A walking robot's shin ends in a flange, and its foot swivels on a ball below. This part joins the two.

- Flange: 1.52 mm thick, with a 4.5 mm hole. There are 11 mm free above it, up to a servo.
- Ball centre: 8.5 mm below the flange's lower face.
- Foot's socket: 6.1 mm bore with a drilled cone at the bottom. Its lip closes over the ball up to 30° above the ball's equator.
- The foot must tilt at least 15° every way from a level sole, with the shin leaning up to 14° from upright: 29° from the shin's line.
- Load: 10.6 N along the shin; allow the same sideways when a foot catches.
- Wet soil, grit and grease.
- Make thirty a year. The joint to the flange must not shake loose.

The socket asks for a 6 mm ball, and the tilt asks for a slim neck. At 3 mm diameter, with a 0.5 mm fillet into the ball, the neck meets the lip at 29°, which is just what is needed. Nothing is left over, so the lip must not be rolled further than its 30°.

Above the neck an M4 shank passes the flange, clamped by a nut on each face. Either nut can shake loose on its own thread, and so far only the upper one is thread-locked; the lower one must get thread lock too when the stud is fitted. The thread starts 4.4 mm above the ball's centre, just under the lower nut. The shank ends at 14.5 mm, past the upper nut and about 6.5 mm short of the servo.

Sideways, 10.6 N bends the neck with 10.6 × 3.9 mm / 2.65 mm³ = 16 MPa, and the thread under the nut with about 18 MPa. That is little for steel, which leaves room for stumbles.

Stainless 303 resists wet soil and turns well. Shank, neck and ball come from one chucking.

The model, in CadQuery:

```python
"""Foot stud. Ball stud with an M4 shank; two nuts lock it in the shin's flange.

The origin is the ball's centre, with z up the shank; the flange's lower face is at z = 8.5.
"""

import math
import cadquery as cq

BALL_D, NECK_D, NECK_R, NECK_TOP, STUD_D, STUD_TOP = 6, 3, 0.5, 3.9, 4, 14.5  # ball and neck
TIP_CHAMFER = 0.5
NECK_FILLET = NECK_D / 2 + NECK_R, math.sqrt((BALL_D / 2 + NECK_R) ** 2 - (NECK_D / 2 + NECK_R) ** 2)  # its centre
BALL_END = tuple(v * BALL_D / (BALL_D + 2 * NECK_R) for v in NECK_FILLET)  # where the ball runs into the neck
STUD_CHAMFER = (STUD_D - NECK_D) / 2
THREAD_FROM = NECK_TOP + STUD_CHAMFER

stud = (
    cq.Workplane("XZ")
    .moveTo(0, -BALL_D / 2)
    .threePointArc((BALL_D / 2, 0), BALL_END)
    .radiusArc((NECK_D / 2, NECK_FILLET[1]), NECK_R)
    .lineTo(NECK_D / 2, NECK_TOP)
    .lineTo(STUD_D / 2, THREAD_FROM)
    .lineTo(STUD_D / 2, STUD_TOP - TIP_CHAMFER)
    .lineTo(STUD_D / 2 - TIP_CHAMFER, STUD_TOP)
    .lineTo(0, STUD_TOP)
    .close()
    .revolve(360, (0, 0, 0), (0, 1, 0))
)

result = stud
```
